After a rivet nut is set, the user winds the tool's spindle out of it with finger and thumb. This needs something to hold at the top of the spindle.

- The spindle's top 8 mm is available: 4.5 mm of knurled 6 mm shank, then a 5 mm hexagon 3.5 mm high at the tip. The hexagon is used once, before this piece goes on, and should end up covered.
- Torque comes from fingers only, in both directions, sometimes in oily gloves. The user also holds it still while a mandrel is tightened by spanner.
- It is never taken off again.
- Keep within 20 mm diameter and 15 mm height, so that the tool packs flat.
- 50,000 a year, fitted by hand on a bench press. It must resist rust and look clean.

Finger torque grows with diameter, so I use most of the room: a 16.5 mm rim, 9 mm high, with a diamond knurl for oily gloves. Chamfers of 0.5 mm on both edges keep the knurl from ending in sharp points. Under the rim is an 11 mm hub, 2 mm high.

The fixing is a press fit. The bore is reamed to 5.9 mm, 8 mm deep, so the knurled 6 mm shank bites into it and needs no screw or pin. The 5 mm hexagon measures under 5.8 mm across its corners and passes freely up the same bore. The hole is blind, drilled 0.6 mm deeper at 5.7 mm for the reamer's end, so the top stays closed and the hexagon is hidden.

The load is small and the work is all turning, so free-cutting 11SMnPb30 on a bar lathe is the cheap choice, with chrome against rust.

CAD program (FreeCAD, mm):

```python
"""Knob. The rim has a diamond knurl."""

import FreeCAD as App
import Part
from FreeCAD import Vector

EDGE = 0.5
KNOB_D, KNOB_H, HUB_D, HUB_H = 16.5, 9, 11, 2
KNOB_BORE, KNOB_GRIP, KNOB_DRILL, KNOB_DRILL_L = 5.9, 8, 5.7, 8.6  # reamed, and pressed on the rod's knurl

hub = Part.makeCylinder(HUB_D / 2, HUB_H)
bore = Part.makeCylinder(KNOB_BORE / 2, KNOB_GRIP)
drill = Part.makeCylinder(KNOB_DRILL / 2, KNOB_DRILL_L)

knob = Part.makeCylinder(KNOB_D / 2, KNOB_H, Vector(0, 0, HUB_H))
rims = [e for e in knob.Edges if isinstance(e.Curve, Part.Circle)]
knob = knob.makeChamfer(EDGE, rims)
knob = knob.fuse(hub).cut(bore).cut(drill)

result = knob
Part.show(result)
```
